We need a housing for the first wrist joint of a robot arm, 800 a year, to IP54. It holds a drive unit and joins it to the forearm at a right angle. Distances are from the housing's open mouth, along the joint's axis.

- The drive enters at the mouth. Its gear is 70 mm across; a 58 mm body behind it must be centred. Eight M3 screws on 64 mm, one of them toward the forearm, clamp it at 31 and reach on to 38. Peak torque is 36 N m.
- Behind that, everything but the wires fits within 68 mm.
- A seal, 76 mm across and 3.35 deep, sits in the mouth. The turning side is 80 mm across.
- The forearm's axis is at 58. Its end face, 81 mm across, is 49 from the joint's axis, with a 68 mm bore 14 deep, eight radial M2.5 screws 4 mm in, and a dowel slot at radius 36.65, on the cap's side and midway between two screws.
- Cables pass into the forearm.
- A cap closes the back. With it off, set screws at 75 and 81, opposite the forearm, must be reachable.

The cable passage is wider inside the branch than at its end, so no solid core could be drawn out. I cast the housing in A356 in a gravity die round a sand core, and mill the seats afterwards. Walls are 4 mm behind the ledge, 4.5 in the branch, and 3.5 between the gear's chamber and the cable passage. The lip round the seal is thinner: 1.3 mm at its chamfered edge, 3.2 at the seal's floor.

An inner ledge 8 mm thick, 7.5 on the branch's side, takes the drive. Its 58 mm bore centres the body. Peak torque pushes sideways with 36 / 0.032 / 8 = 141 N at each M3 screw, and friction in the clamped face holds it. At a friction of 0.1 that takes 1410 N of preload a screw. An M3 of class 8.8 gives about 2000 N, which loads its 7 mm of thread to 2000 / (π x 3 x 7) = 30 MPa in shear, little for A356.

The branch reaches up to 98.5 mm from the mouth, yet the set screws at 75 and 81 have to be open on the far side. A level rim can't do both. The rim therefore slants by 25°, from about 105 mm over the branch to 67 opposite.

The branch ends in a stub for the forearm, 68 mm in diameter and 9 long, with a 6 mm wall for the M2.5 threads and a hole for the dowel.

CAD program (build123d, mm):

```python
"""Forearm housing."""

import functools
import math
from dataclasses import dataclass
from build123d import *

RATIO = 101  # 100 : 1 gear, flexspline held, rigid ring driven
GEAR_EFFICIENCY = 0.7
SLIP = 0.04
CLEARANCE = {2.5: 2.9, 3: 3.4, 4: 4.5, 6: 6.6}
SUNK_HEAD = 2.24  # ISO 10642 head, in thread diameters
LEAD_IN = 0.5
WALL, BRANCH_WALL, BLEND = 4, 4.5, 5
SEAM_GAP, BAND_T, HEAD_SINK = 1.5, 1.5, 0.1
SOCKET_WALL, NECK_WALL, NECK_L = 7, 2.8, 4.5  # a socket runs on into the housing's mouth, two diameters past its screws
GLAND_WALL, SLIDER_L = 1.8, 2  # the mouth's counterbore holds the sliding ring and the foam that presses it on
PIN_D = 3
PIN_L = 6
PIN_NOTCH = 3.2
PIN_PROUD = 2
LEDGE = 8  # inner flange that carries the drive
RIM_SLANT, GASKET, GASKET_SQUEEZE = 25, 2, 0.65  # closed-cell foam
RING_T = 1.2
RING_LAND = 1.5
LINK_SEAT = 6.5
SPIGOT_WALL = 6
SPLINE_Z = 1
FLEX_FLANGE = 3
BALL_SECTION = 6
BALL_W = 7
SEAL_STOP = 1.5
BALL_RELIEF = 0.5
SNAP_RINGS = {25: (1.2, 1.75, 0.4), 30: (1.5, 2.3, 0.5)}  # WR rings by shaft: thickness, radial width, depth of the groove
SNAP_PLAY, SNAP_LAND = 0.1, 3  # the land ahead of a groove, in depths of the groove
WAVE_T = 1.5
CORD = 1
BELL_SCREW = 30
GRIP = 6
HUB_FLAT = 0.8
SPACER = 4
CODE_H = 4.5
CODE_CLEAR = 1
CODE_GAP = 0.5
READER_H = 7
BELL_TOP_D = 61
BELL_T = 4
BELL_LIP = 1.5
TAIL_W = 4
TAIL_LIP = 0.8
TAIL_FLOAT = 0.6
BOARD_T = 1.6


@dataclass(eq=False)
class JointSize:
    """One size of servo joint. z runs from the housing's mouth to its cap, x toward its branch."""
    name: str
    seam: float  # diameter at the turning seam
    barrel: float
    crown: float  # diameter at the cap's top
    length: float
    branch_z: float
    rim_z: float
    band: float
    seam_screws: tuple  # thread, count
    gear: int  # frame size: pitch circle in tenths of an inch
    gear_d: float
    gear_screws: tuple  # count, length
    spline: tuple  # rigid ring: diameter, width, bolt circle, screws
    main_w: float  # crossed roller bearing
    plate_t: float
    shaft: float
    tube: float
    bundle: float  # the sleeved bus inside it
    motor: tuple  # diameter, stack, end winding, stator bore, rotor bore
    motor_rating: tuple  # N m, A
    brake: tuple  # diameter, length, N m, bolt circle
    torque: tuple  # the gear's limits: average load and repeated peak, N m
    grams: dict

    def __post_init__(self):
        self.socket_d, self.socket_l, self.bore = self.seam - 2 * SOCKET_WALL, self.band + 2, self.seam - 7
        self.neck_d, self.gland_d, self.gland_l = self.socket_d + 2 * NECK_WALL, self.seam - 2 * GLAND_WALL, SLIDER_L + GASKET - GASKET_SQUEEZE
        self.pitch_d, self.gear_pcd = round(self.gear * 2.54, 1), self.gear_d - 6
        self.spline_d, self.spline_w, self.spline_pcd, self.spline_n = self.spline
        self.stator_d, self.stack, self.winding, self.gap_d, self.rotor_bore = self.motor
        self.cartridge_d, self.ball_d = self.gear_pcd - 6, self.shaft + 2 * BALL_SECTION
        self.rated = min(self.torque[0], math.floor(self.motor_rating[0] * RATIO * GEAR_EFFICIENCY))  # what gear and motor both bear without end
        self.brake_pcd = self.brake[3]
        self.nose_d, self.cam_bore = self.shaft - 3, self.shaft - 2  # each seal's track lies below the seat behind it
        self.track_d, self.front_d = self.shaft + 1, self.shaft + 5  # the rear track's end is the wave generator's shoulder
        self.snap_t, self.snap_w, self.snap_depth = SNAP_RINGS[self.front_d]
        self.groove_d = self.front_d - 2 * self.snap_depth
        self.hub_bore, self.motor_code_bore = self.shaft - 1, self.shaft - 3
        self.hub_flats = self.hub_bore - 2 * HUB_FLAT
        self.output_code_bore, self.tail_d, self.tube_bore = self.tube - 1, self.tube - 2, self.tube - 4
        self.cords = round((self.pitch_d + self.spline_pcd - 3.5) / 2) - CORD, self.spline_d + 5  # bores of the front and rear O-ring
        self.bell_d, self.bell_top_d = self.cartridge_d + 2 * BELL_LIP, max(BELL_TOP_D, self.brake_pcd + 8)
        self.flange_z = -SEAM_GAP - self.socket_l
        self.seam_z = -SEAM_GAP - self.band / 2
        self.neck_z = NECK_L - SEAM_GAP
        self.notch = self.neck_z - self.seam_z + PIN_D / 2 + 0.5
        self.main_z = SPLINE_Z + self.spline_w
        self.flex_z = self.main_z + self.main_w
        self.plate_z = self.flex_z + FLEX_FLANGE
        self.cartridge_z = self.plate_z + self.plate_t
        self.ledge_z = self.cartridge_z + self.plate_t
        self.front_ball_z = self.plate_z + 1
        self.groove_z = self.front_ball_z - self.snap_t - SNAP_PLAY
        self.journal_z = self.groove_z - SNAP_LAND * self.snap_depth
        self.seal_z = self.journal_z - BALL_RELIEF - SEAL_STOP
        self.stack_z = self.plate_z + 13
        self.lead_z = self.stack_z + self.stack + 2
        self.wall_z = self.stack_z + self.stack + self.winding + 1.5
        self.rear_ball_z = self.wall_z - 1
        self.brake_z = self.rear_ball_z + BALL_W + WAVE_T + 1
        self.back_z = self.brake_z + self.brake[1]
        self.motor_code_z = self.back_z + CODE_CLEAR
        self.output_code_z = self.motor_code_z + CODE_H + CODE_CLEAR
        self.reader_z = self.motor_code_z + CODE_H + CODE_GAP
        self.roof_z = self.reader_z + READER_H
        self.tail_ball_z = self.roof_z + TAIL_LIP + TAIL_FLOAT
        self.tail_z = self.tail_ball_z + TAIL_W
        self.bell_z = self.roof_z + BELL_T
        self.bell_screw_z = self.brake_z + BELL_SCREW - GRIP
        self.board_z = self.bell_z + SPACER
        self.post_z = self.board_z + BOARD_T


SMALL = JointSize("Small", seam=80, barrel=87, crown=70, length=123, branch_z=58, rim_z=87, band=8, seam_screws=(3, 8),
                  gear=14, gear_d=70, gear_screws=(8, 30), spline=(50, 7, 44, 8), main_w=14, plate_t=3, shaft=20, tube=14, bundle=5.4,
                  motor=(50, 8, 4, 35, 26), motor_rating=(0.25, 3.4), brake=(52, 12, 0.3, 44), torque=(14, 36),
                  grams=dict(flexspline=50, ring=48, generator=30, outer=180, inner=88, stack=40, windings=43, rotor=33, brake=115, disc=24, snap=1.3, codes=(23, 14)))


@dataclass(eq=False)
class FixedSeam:
    """Where a long link sits on a housing's spigot; a narrow ring covers the radial screws."""
    name: str
    d: float
    shoulder: float  # from the joint's axis
    ring: float
    thread: float
    count: int

    def __post_init__(self):
        self.spigot_d, self.spigot_l = self.d - 2 * LINK_SEAT, self.ring + 4
        self.screw_z = RING_LAND + self.ring / 2
        self.seat_r = self.d / 2 - RING_T - self.thread - 0.2


WRIST_SEAM = FixedSeam("Wrist", d=81, shoulder=49, ring=5, thread=2.5, count=8)
UP = (Align.CENTER, Align.CENTER, Align.MIN)
DOWN = (Align.CENTER, Align.CENTER, Align.MAX)
SECTION = Plane(origin=(0, 0, 0), x_dir=(-1, 0, 0), z_dir=(0, 1, 0))  # radius across, z up
CUT = Mode.SUBTRACT


def tan(angle):
    return math.tan(math.radians(angle))


def polar(r, angle, z=0):
    return (r * math.cos(math.radians(angle)), r * math.sin(math.radians(angle)), z)


def spaced(count, phase=0):
    return [(k + phase) * 360 / count for k in range(count)]


def frame(origin, z, x):
    return Location(Plane(origin=origin, z_dir=z, x_dir=x))


def radial(r, angle, z):
    """A place on a cylinder, with its own z pointing outward."""
    return frame(polar(r, angle, z), polar(1, angle), (0, 0, 1))


def broken(points):
    """A turned outline (r, z); a third number breaks that corner by so much."""
    out = []
    for before, here, after in zip([points[-1], *points], points, [*points[1:], points[0]]):
        if len(here) == 2:
            out.append(here)
            continue
        for other in (before, after):
            share = here[2] / math.dist(here[:2], other[:2])
            out.append((here[0] + (other[0] - here[0]) * share, here[1] + (other[1] - here[1]) * share))
    return out


def profile(points):
    with BuildSketch(SECTION) as sketch:
        with BuildLine():
            Polyline(*broken(points), close=True)
        make_face()
    return sketch.sketch


def ring_outline(bore, outside, z0, z1):
    return [(bore / 2, z0), (outside / 2, z0), (outside / 2, z1), (bore / 2, z1)]


def belly(mouth, barrel, crown, length, inset=0, drop=0):
    """Control points of a barrel's side, from its mouth to its top."""
    r = barrel / 2 - inset
    return [(mouth / 2 - inset, 0), (r + 0.6, 4), (r, 0.3 * length), (r, 0.5 * length), (r + 0.6, 0.8 * length), (crown / 2 - inset, length - drop)]


def barrel_section(side, top=(), edge=0):
    """Half section of a barrel; top lists the points from its edge in to the axis."""
    with BuildSketch(SECTION) as sketch:
        with BuildLine():
            Bezier(*side)
            Polyline(side[-1], *(top or [(0, side[-1][1])]), (0, 0), side[0])
        make_face()
        if edge:
            fillet(sketch.vertices().sort_by_distance((*side[-1], 0))[0], edge)
    return sketch.sketch


def side_of(s, inset=0, drop=0):
    return belly(s.seam, s.barrel, s.crown, s.length, inset, drop)


def rim_plane(s):
    return Plane(origin=(0, 0, s.rim_z), x_dir=(1, 0, tan(RIM_SLANT)), z_dir=(-tan(RIM_SLANT), 0, 1))


def branch_frame(z, reach):
    return frame((reach, 0, z), (1, 0, 0), (0, 0, 1))


def seam_screw_places(s):
    return [radial(s.seam / 2 - BAND_T - HEAD_SINK, a, s.seam_z) for a in spaced(s.seam_screws[1], 0.5)]


def link_screw_places(seam):
    return [radial(seam.seat_r, a, seam.screw_z) for a in spaced(seam.count, 0.5)]


def link_pin_place(seam):
    """Where a fixed seam's dowel, which lies along the link, leaves the housing's shoulder."""
    return Pos(seam.d / 2 - (LINK_SEAT + RING_T) / 2, 0, 0)


def socket_neck(s):
    """What a socket has beyond its shoulder, in its joint's frame."""
    return turned(ring_outline(s.socket_d - 1, s.neck_d, -SEAM_GAP, s.neck_z))


@functools.cache
def socket_cutter(s):
    """The seat for a joint's output flange, in that joint's frame: bore, band rebate, screw holes and the dowel's keyway."""
    thread, end, r = s.seam_screws[0], -SEAM_GAP, s.socket_d / 2
    sink = SUNK_HEAD * thread / 2
    with BuildPart() as cutter:
        revolve(profile([(0, s.flange_z), (r, s.flange_z), (r, s.neck_z - LEAD_IN), (r + LEAD_IN, s.neck_z), (0, s.neck_z)]), Axis.Z)
        revolve(profile(ring_outline(s.seam - 2 * BAND_T, s.seam + 4, end - s.band, 0)), Axis.Z)
        with Locations(*seam_screw_places(s)):
            Cylinder(CLEARANCE[thread] / 2, SOCKET_WALL, align=DOWN)
            with Locations((0, 0, HEAD_SINK + 0.1)):
                Cone(1, sink + HEAD_SINK + 0.1, sink + HEAD_SINK - 0.9, align=DOWN)
        with BuildSketch(Plane.XY.offset(s.neck_z)):
            with Locations((r, 0)):
                SlotCenterToCenter(PIN_NOTCH, PIN_NOTCH)
        extrude(amount=-s.notch)
    return cutter.part


def branch_size(end):
    """Diameter and reach of a branch that ends in a fixed seam, or in (joint size, reach)."""
    return (end.d, end.shoulder) if isinstance(end, FixedSeam) else (end[0].seam, end[1])


def tee(barrel, z, end, blend, stock=0):
    """A barrel with its branch blended in."""
    d, reach = branch_size(end)
    with BuildPart() as body:
        revolve(barrel, Axis.Z)
        with BuildSketch(Plane(branch_frame(z, 0))):
            Circle(d / 2)
        extrude(amount=reach + 3 * blend)
        fillet(body.edges(Select.NEW), blend)
        split(bisect_by=Plane.YZ.offset(reach + stock), keep=Keep.BOTTOM)
    return body.part


def branch_room(z, end, start=0):
    """The cored passage of a branch; it narrows under the seam."""
    d, reach = branch_size(end)
    wide = d / 2 - BRANCH_WALL
    if isinstance(end, FixedSeam):
        neck, step = end.spigot_d / 2 - SPIGOT_WALL, -3
    else:
        neck, step = end[0].socket_d / 2 - 2, -end[0].socket_l - 3
    with BuildPart() as room:
        revolve(profile([(0, start - reach), (wide, start - reach), (wide, step - wide + neck), (neck, step), (neck, 20), (0, 20)]), Axis.Z)
    return branch_frame(z, reach) * room.part


def housing_room(s, end, stock=0):
    """What the sand core leaves behind the ledge and in the branch."""
    back = s.ledge_z + LEDGE
    with BuildPart() as side:
        add(branch_room(s.branch_z, end))
        Cylinder(s.bore / 2 + 3.5, back - 0.5, align=UP, rotation=(0, 0, 180), mode=CUT)  # wall of the gear chamber
    with BuildPart() as room:
        revolve(barrel_section(side_of(s, WALL + stock)), Axis.Z)
        split(bisect_by=Plane.XY.offset(back))
        fillet(room.edges().sort_by(Axis.Z)[0], 2.5)
        add(side.part)
    return room.part


def spigot(seam):
    """The stub that a long link is screwed to, standing on z = 0."""
    r = (seam.spigot_d - SLIP) / 2
    with BuildPart() as stub:
        revolve(profile([(0, 0), (r, 0), (r, seam.spigot_l, LEAD_IN), (0, seam.spigot_l)]), Axis.Z)
        with Locations(*link_screw_places(seam)):
            Hole(seam.thread / 2, LINK_SEAT + SPIGOT_WALL)
    return stub.part


def turned(outline):
    with BuildPart() as part:
        revolve(profile(outline), Axis.Z)
    return part.part


s = SMALL
end = WRIST_SEAM

at = branch_frame(s.branch_z, branch_size(end)[1])
gland, bore, seat = s.gland_d / 2, s.bore / 2, s.cartridge_d / 2
with BuildPart() as part:
    add(tee(barrel_section(side_of(s)), s.branch_z, end, BLEND))
    split(bisect_by=rim_plane(s), keep=Keep.BOTTOM)
    if isinstance(end, FixedSeam):
        add(at * spigot(end))
        with Locations(at * link_pin_place(end)):
            Cylinder(PIN_D / 2, PIN_L - PIN_PROUD, align=DOWN, mode=CUT)
    else:
        add(at * Pos(0, 0, SEAM_GAP) * socket_neck(end[0]))
        add(at * Pos(0, 0, SEAM_GAP) * socket_cutter(end[0]), mode=CUT)
    add(housing_room(s, end), mode=CUT)
    revolve(profile([(0, 0), (gland + LEAD_IN, 0), (gland, LEAD_IN), (gland, s.gland_l), (bore, s.gland_l), (bore, s.ledge_z),
                     (seat, s.ledge_z, LEAD_IN), (seat, s.ledge_z + LEDGE + 1), (0, s.ledge_z + LEDGE + 1)]), Axis.Z, mode=CUT)
    with Locations((0, 0, s.ledge_z)):
        with PolarLocations(s.gear_pcd / 2, s.gear_screws[0]):
            Cylinder(3 / 2, LEDGE + 1, align=UP, mode=CUT)

result = part.part
```
